Behind the wearer of a walking exoskeleton, a rigid surface holds his lower back and passes its load to the frame. Datum: the middle of the back at hip-axis height, X sideways, Y up.

- Frame: four spacers with M4 threads at X ±35, Y 40 and 222.
- Firm foam fills the space behind, 216 mm wide from Y −34 to 88, and 140 mm wide from 172 to 254.
- The clamp screws for hip width lie behind at X ±68 and ±90, Y 130. A 5 mm key must reach them with everything in place.
- The frame's side arms come in to X ±165 at the narrowest setting.
- A soft lining, 10 mm thick, is glued to the front.
- Both hips at peak torque, 220 N m, press with about 960 N at Y 230.
- It should hold him sideways too.
- 60 a year.

Sixty a year will not pay for a mould, and the back needs only a single curve on each side. A flat 3 mm ABS sheet, cut on a router and bent hot over a form, gives that. A laser would melt the edges of ABS and give off hydrogen cyanide. The foam behind takes most of the 960 N, so the sheet works mainly as a skin that spreads it.

The middle is flat over 194 mm, to lie on spacers and foam. Each side then wraps forward through 60° at a radius of 45 mm, and ends in a straight 20 mm wing. The wings come about 43 mm forward and hold the wearer sideways. Over them the shell is 297 mm wide, which leaves 16 mm to each side arm at the narrowest setting.

It runs from Y −30 to 295, with corners of 16 mm. Four 4.5 mm holes match the spacers. Four 11 mm holes lie over the clamp screws, so a key passes through and the hip width can be changed without taking the shell off.

CAD program (build123d, mm):

```python
"""Back shell."""

import math
from build123d import *

WAIST_H = 130
CLAMP_Y = (68, 90)
SPACERS = [(a * 35, h) for a in (-1, 1) for h in (40, 222)]
SHELL_T = 3
SHELL_LOW = -30
SHELL_TOP = 295
SHELL_FLAT = 97
SHELL_R = 45
SHELL_WRAP = 60
SHELL_WING = 20
CLEARANCE = {2: 2.4, 2.5: 2.9, 3: 3.4, 4: 4.5, 5: 5.5, 6: 6.6, 8: 9}
CUT = Mode.SUBTRACT


def rectangle(x0, x1, y0, y1, radius=0):
    with BuildSketch() as sketch:
        with Locations(((x0 + x1) / 2, (y0 + y1) / 2)):
            RectangleRounded(abs(x1 - x0), abs(y1 - y0), radius) if radius else Rectangle(abs(x1 - x0), abs(y1 - y0))
    return sketch.sketch


def pierce(d, at):
    with Locations(*at):
        Circle(d / 2, mode=CUT)


def allowance(t, angle, radius):
    """A bend's length in the flat, and its k."""
    k = 0.38 if radius <= t else 0.43 if radius <= 3 * t else 0.5
    return math.radians(abs(angle)) * (radius + k * t), k


def developed(t, path):
    """The flat length of a path: straights, and bends as (angle, inner radius)."""
    return sum(allowance(t, *step)[0] if isinstance(step, tuple) else step for step in path)


def folded(blank, t, ahead, behind=()):
    """A blank bent across X. Both paths start at x = 0 and end in a straight; the first straights stay flat."""
    parts = []
    for way, path in ((1, ahead), (-1, behind)):
        x, place = 0, Location()
        for step in path:
            length = developed(t, [step])
            zone = blank & rectangle(way * x, way * (x + length), -1000, 1000)
            if isinstance(step, tuple):
                (angle, radius), box = step, zone.bounding_box()
                height = t + radius if angle > 0 else -radius
                section = Face(Wire.make_polygon([(0, box.min.Y, 0), (0, box.max.Y, 0), (0, box.max.Y, t), (0, box.min.Y, t)]))
                parts.append(place * Solid.revolve(section, abs(angle), Axis((0, 0, height), (0, -way * angle, 0))))
                place = place * Pos(0, 0, height) * Rot(0, -way * angle, 0) * Pos(0, 0, -height)
            else:
                parts += [place * Pos(-way * x, 0, 0) * Solid.extrude(face, (0, 0, t)) for face in zone.faces()]
                place = place * Pos(way * length, 0, 0)
            x += length
    with BuildPart() as sheet:
        add(parts[0].fuse(*parts[1:], tol=1e-4).clean())
    return sheet.part


def back_sheet(t, radius, inset, screw_hole):
    """X across the back, Y up from the hip axis; the large holes reach the clamp screws."""
    path = [SHELL_FLAT, (SHELL_WRAP, radius), SHELL_WING - inset]
    with BuildSketch() as blank:
        add(rectangle(-developed(t, path), developed(t, path), SHELL_LOW + inset, SHELL_TOP - inset, 16 - inset))
        pierce(screw_hole, SPACERS)
        pierce(11, [(s * y, WAIST_H) for s in (-1, 1) for y in CLAMP_Y])
    return blank.sketch, t, path, path


def back_shell_sheet():
    return back_sheet(SHELL_T, SHELL_R, 0, CLEARANCE[4])


result = folded(*back_shell_sheet())
```
